Inside a walking robot's hollow thigh, this part carries force between a crank at the hip and a lever at the knee. It turns on two parallel hardened pins of 12 mm, 290 mm apart, each in a wrapped composite bush 12 × 14 × 10 mm, and swings up to 60° either way from square to the crank, and 63° at the stops. The peak force is 8.6 kN, push and pull, along the line between the pins. For the first 60 mm from each pin it runs in a slot 11 mm wide along the pin's axis; between these stretches 24 mm is free in that direction. Across the pins, the crank leaves a radius of 13 mm round the pin and, from 20 mm onward, 12 mm of width. Between the two, a sharp wedge on the crank's centre line points at the pin, its tip 13.7 mm away. At one stop the 14 mm knee pin, 28 mm from the lever's pin, leaves 5.7 mm on its side of the link's centre line. It works dry and indoors, and 60 are needed a year.

Buckling decides the shape. A plain bar 11 wide and 10 thick, as the slots allow, buckles at about 7.7 kN over 290 mm if its ends are free to tilt, less than the 8.6 kN load. So I thicken the middle 162 mm to 22, where there is room.

A flute 5.5 wide on each face leaves a 6 mm web. The flutes take 36% of the section but only 9% of its stiffness in the weak direction. With the thinner ends counted, the link then buckles near 16 kN, and its shank carries 8,600 / 154 = 56 MPa.

The ends stay 10 thick, with 0.5 mm of play on each side in the slot. Each eye has 3.5 mm of wall round its 14 mm bore: 8,600 / (2 × 3.5 × 10) = 123 MPa. The bush sees 8,600 / (12 × 10) = 72 MPa.

I mill it from 7075-T6, which is light and strong enough for these eyes. Hollows of 15 mm radius, centred 15.5 mm along the link from each pin, lead from eye to shank. Hollows of 20 mm radius, centred at 18 mm, would leave too much metal beside the eye at the crank: it would meet the tip of the crank's wedge at about 62° of swing, and overlap it by 0.16 mm at the 63° stop. The smaller ones clear the tip by 0.3 mm there.

CAD program (FreeCAD, mm):

```python
"""Knee link. At the ends of its way the drive's peak puts 8.6 kN in it: 71 MPa on the bushes, and half of what buckles the shank."""

import math
import FreeCAD as App
import Part
from FreeCAD import Vector

THIGH = 290
LEAD_IN = 0.4
LINK_T = 10
LINK_W = 11
LINK_BUSH_D = 14
LINK_SHANK_T = 22
LINK_NECK = 64
LINK_FLUTE_W, LINK_WEB_T = 5.5, 6  # the shank's H section


def belt(circles, z=0):
    """The outline that wraps counter-clockwise round circles (x, y, r); a negative radius is a hollow, none a sharp corner."""
    circles = [(Vector(c[0], c[1], z), c[2] if len(c) > 2 else 0) for c in circles]

    def touch(centre, r, heading):
        return centre + Vector(math.sin(heading), -math.cos(heading), 0) * r

    headings, edges = [], []
    following = circles[1:] + circles[:1]
    for (a, ra), (b, rb) in zip(circles, following):
        headings.append(math.atan2(b.y - a.y, b.x - a.x) - math.asin((rb - ra) / (b - a).Length))
    for (a, ra), (b, rb), heading, leaving in zip(circles, following, headings, headings[1:] + headings[:1]):
        end = touch(b, rb, heading)
        edges.append(Part.LineSegment(touch(a, ra, heading), end).toShape())
        if rb:
            turn = (leaving - heading) % (2 * math.pi)
            if rb < 0:
                turn -= 2 * math.pi
            edges.append(Part.Arc(end, touch(b, rb, heading + turn / 2), touch(b, rb, leaving)).toShape())
    return Part.Face(Part.Wire(edges))


def oblong(x0, x1, y0, y1, r=0, z=0):
    return belt([(x0 + r, y0 + r, r), (x1 - r, y0 + r, r), (x1 - r, y1 - r, r), (x0 + r, y1 - r, r)], z)


def seat(place, d, depth):
    """A bore that fits, with its lead-in."""
    bore = Part.makeCylinder(d / 2, depth, place - Vector(0, 0, depth))
    lead_in = Part.makeCone(d / 2, d / 2 + LEAD_IN, LEAD_IN, place - Vector(0, 0, LEAD_IN))
    return bore.fuse(lead_in)


eye, half, sweep = LINK_BUSH_D / 2 + 3.5, LINK_W / 2, 15  # the hollows clear the tip of the crank's wedge
link = belt([
    (0, 0, eye),
    (15.5, -half - sweep, -sweep),
    (THIGH - 15.5, -half - sweep, -sweep),
    (THIGH, 0, eye),
    (THIGH - 15.5, half + sweep, -sweep),
    (15.5, half + sweep, -sweep),
], -LINK_T / 2).extrude(Vector(0, 0, LINK_T))
shank = oblong(LINK_NECK, THIGH - LINK_NECK, -half, half, z=-LINK_SHANK_T / 2).extrude(Vector(0, 0, LINK_SHANK_T))
link = link.fuse(shank).removeSplitter()
for z in (-LINK_WEB_T / 2 - LINK_SHANK_T, LINK_WEB_T / 2):
    flute = oblong(LINK_NECK + 5, THIGH - LINK_NECK - 5, -LINK_FLUTE_W / 2, LINK_FLUTE_W / 2, 2.6, z)
    link = link.cut(flute.extrude(Vector(0, 0, LINK_SHANK_T)))
for x in (0, THIGH):
    link = link.cut(seat(Vector(x, 0, LINK_T / 2), LINK_BUSH_D, LINK_T))  # ISO 3547 bush

result = link.removeSplitter()
Part.show(result)
```
